We need the power button of a palm-sized camera drone, 100,000 a year. It passes a finger's push through the side wall to a small side-push switch.

Take the tip of the switch's stem at rest as zero, with x pointing outward along the push. The stem moves 0.2 mm inward to switch. The wall's outer skin crosses this axis at about x = 2.8 mm; the wall is 1.0 mm thick and leans inward towards the roof by about 20 degrees. It has a round hole of 5.4 mm, along x and centred on the stem.

The button is put in from inside, before the roof goes on, and must not fall out. Flat packing pressed against the wall must not switch the drone on.

A finger needs to reach the switch, but flat packing must not. I let the cap stand only 0.2 mm proud and leave 0.3 mm of free travel before the stem. A flat surface can then push it flush without touching the switch, as long as the button sits straight, while a fingertip follows it through the full 0.5 mm.

The cap is 5.2 mm across, 0.1 mm clear all round in the hole. Behind the wall a 6.4 mm flange overlaps the hole's edge by 0.5 mm and keeps the button in. Cap and flange are both cut parallel to the leaning wall, so the flange lies flat in one position only and the button cannot spin; its free travel lets it twist by about 17 degrees before the nub meets the stem. That does not safely keep flat packing off the switch: the twist lifts the cap's high edge by 0.33 x 2.6 / 3.2 = 0.27 mm, so packing that does not turn it back pushes the button in by 0.21 + 0.27 = 0.48 mm, and the stem by 0.18 of its 0.2 mm. The flange must become a 6.4 mm square between two upright ribs inside the wall, 6.6 mm apart and 1 mm deep. They hold the twist under 2 degrees, and the cap then lies flush after 0.24 mm, short of the stem. A 1.6 mm nub at the back ends square to the push, to meet the stem flat.

It is moulded in ABS, parted along the slanted flange, so the tool needs no side action.

CAD program (OpenSCAD, mm):

```openscad
// Button, in the drone's coordinates: x points outward, y to the tail and z up. The tip of the switch's stem at rest lies at (17.4, -28, 34.8).

$fn = 96;

WALL = 1.0;
BUTTON_Y = -28;
BUTTON_Z = 34.8;
BUTTON_D = 5.2;
BUTTON_PROUD = 0.2;
BUTTON_PLAY = 0.3;  // before it meets the switch
VIDEO_EAR_X = 16.9;
SWITCH_X = VIDEO_EAR_X + 0.5;

// The plane of the flank at the button: its x on the button's axis, and how x changes along y and z.
FLANK_X = 20.2685;
FLANK_DY = 0.033;
FLANK_DZ = -0.3551;
STRETCH = norm([1, FLANK_DY, FLANK_DZ]);  // length along x per depth square to the flank


// A cylinder along x.
module pin(x0, x1, d) {
    translate([x0, 0, 0])
        rotate([0, 90, 0])
            cylinder(d = d, h = x1 - x0);
}

// A disc along x whose ends are parallel to the flank, at these depths outward from it.
module disc(d, outer, inner) {
    translate([FLANK_X, 0, 0])
        multmatrix([
            [1, FLANK_DY, FLANK_DZ, 0],
            [0, 1, 0, 0],
            [0, 0, 1, 0],
            [0, 0, 0, 1]
        ])
            pin(inner * STRETCH, outer * STRETCH, d);
}

translate([0, BUTTON_Y, BUTTON_Z])
    union() {
        disc(BUTTON_D, BUTTON_PROUD, -WALL - 0.5);
        disc(BUTTON_D + 1.2, -WALL - 0.03, -WALL - 0.95);
        pin(SWITCH_X + BUTTON_PLAY, SWITCH_X + 1.6, 1.6);
    }
```
